- Closes the open rear of a 1 mm steel channel, 44 mm high and 183 mm long, and is welded to its edges.
- It must also touch the socket that slides over the plug, so that earth makes before the live contacts.
- Datum: the plug's tip and its middle.
- The channel's edges lie 13 mm behind the middle and fall 1 mm inwards over the first 9 mm. Top and bottom taper 1.5 mm there. At 120 mm a groove 1.5 mm deep, 2 mm wide at its floor with 45° sides, crosses both.
- The lower tip corner is cut, 4 mm up and 5.5 mm along.
- The socket's rear wall runs 14.2 mm behind the middle, or 14.4 mm once the joint is screwed. Its mouth ends 141.5 mm from the tip.
- Live contacts meet 14 mm before that end.
- An insulating block fills the inside from 13.5 to 73.2 mm.
- 20,000 a year.

Earth has to touch with more than 14 mm of travel left, so the contact point goes 120 mm from the tip, 21.5 mm before home. It is a pip pressed 1 mm proud on a finger cut out of the sheet itself, which saves a separate spring.

The finger is 50 mm long and 24 mm wide. It is rooted at 75 mm, just behind the block, where it is free to bend inwards. In the screwed joint it is pushed in 0.6 mm and presses 3 x 210,000 x 2 x 0.6 / 45³ = 8 N, at about 93 MPa. Plugging can press the pip flush, 1 mm in, which makes about 155 MPa. DC01 usually stays elastic at that.

It is stamped from 1 mm DC01, the same steel as the channel, and plated with it after welding. The sheet stops 0.5 mm short of the channel's height at top and bottom, which leaves an open corner for the laser bead. Its edges follow the taper and the groove, and its tip bends in by 1 mm with the flanges.

The part in OpenSCAD (millimetres):

```openscad
// Tongue back. x runs from the plug's tip and y up from its middle; z = 0 is the outer face, 14 mm behind the middle, and z runs inwards.

$fn = 96;

CASE_H = 46;
CASE_T = 0.8;
SHORT_L = 68;
PLAY = 0.2;
PLUG_H = CASE_H - 2 * CASE_T - 2 * PLAY;
SLOT_R = 0.5;
TONGUE_T = 1;
TONGUE_OUT = 142;
SUNK = 1.5;  // depth of the tip's taper and of the groove
TIP_L = 9;
TIP_CUT = 4;
GROOVE_X = 120;
GROOVE_W = 2;
LEAD_IN = 1;
WELD_CORNER = 0.5;  // an open corner that takes the bead
// earth finger in the back: makes first, breaks last
FINGER_X = 75;
FINGER_L = 50;
FINGER_W = 24;
FINGER_GAP = 1.5;
// its contact point
PIP_X = 120;
PIP_D = 3;
PIP_H = 1;
ADAPTER_OUT = 53;
ADAPTER_L = 78;
TIP_X = ADAPTER_OUT + SHORT_L + TONGUE_OUT;
BEAD = 2;
TONGUE_L = TIP_X - ADAPTER_L - BEAD;
BACK_LINE = [[0, TONGUE_T / 2 + LEAD_IN], [TIP_L, TONGUE_T / 2], [TONGUE_L, TONGUE_T / 2]];
FINGER_SIDE = [[FINGER_X + FINGER_L, FINGER_W / 2], [FINGER_X, FINGER_W / 2],
               [FINGER_X, FINGER_W / 2 + FINGER_GAP],
               [FINGER_X + FINGER_L + FINGER_GAP, FINGER_W / 2 + FINGER_GAP]];
eps = 0.01;

function reversed(points) = [for (i = [len(points) - 1 : -1 : 0]) points[i]];
function mirrored(points) = [for (p = points) [p.x, -p.y]];

FINGER_SLOT = concat(FINGER_SIDE, reversed(mirrored(FINGER_SIDE)));

// Outline of the tongue's back: from the tip, its edges follow the flanges round the groove.
module back_outline() {
    half = PLUG_H / 2 - WELD_CORNER;
    floor_half = GROOVE_W / 2 + WELD_CORNER * tan(22.5);
    edge = [[TIP_L, half], [GROOVE_X - floor_half - SUNK, half], [GROOVE_X - floor_half, half - SUNK],
            [GROOVE_X + floor_half, half - SUNK], [GROOVE_X + floor_half + SUNK, half], [TONGUE_L, half]];
    lower = concat([[0, TIP_CUT - PLUG_H / 2], [0.4 * TIP_L, 0.6 * SUNK - half]], mirrored(edge));
    upper = concat([[0, half - SUNK]], edge);
    polygon(concat(lower, reversed(upper)));
}

// One face of a bent strip, d above its centre line; the bend has radius r there, the last leg lies along x.
function strip_face(line, r, d, steps = 8) =
    let (a = atan2(line[0].y - line[1].y, line[1].x - line[0].x),
         centre = line[1] + r * [tan(a / 2), 1])
    concat([line[0] + d * [sin(a), cos(a)]],
           [for (i = [steps : -1 : 0]) centre - (r - d) * [sin(a * i / steps), cos(a * i / steps)]],
           [line[2] + [0, d]]);

// Bent strip, seen on its edge.
module strip_section(line, t, r) {
    polygon(concat(strip_face(line, r + t / 2, -t / 2),
                   reversed(strip_face(line, r + t / 2, t / 2))));
}

module finger_slot() {
    offset(r = -SLOT_R) offset(r = 2 * SLOT_R) offset(delta = -SLOT_R)
        polygon(FINGER_SLOT);
}

// Cone that widens at 45 degrees up to a face of the strip, and eps past it.
module pip(face) {
    translate([PIP_X, 0, face - PIP_H])
        cylinder(h = PIP_H + eps, r1 = PIP_D / 2, r2 = PIP_D / 2 + PIP_H + eps);
}

difference() {
    union() {
        intersection() {
            rotate([90, 0, 0])
                linear_extrude(PLUG_H, center = true)
                    strip_section(BACK_LINE, TONGUE_T, TONGUE_T);
            translate([0, 0, -eps])
                linear_extrude(TONGUE_T + LEAD_IN + 2 * eps)
                    back_outline();
        }
        pip(0);
    }
    translate([0, 0, -eps])
        linear_extrude(TONGUE_T + 2 * eps)
            finger_slot();
    pip(TONGUE_T);
}
```
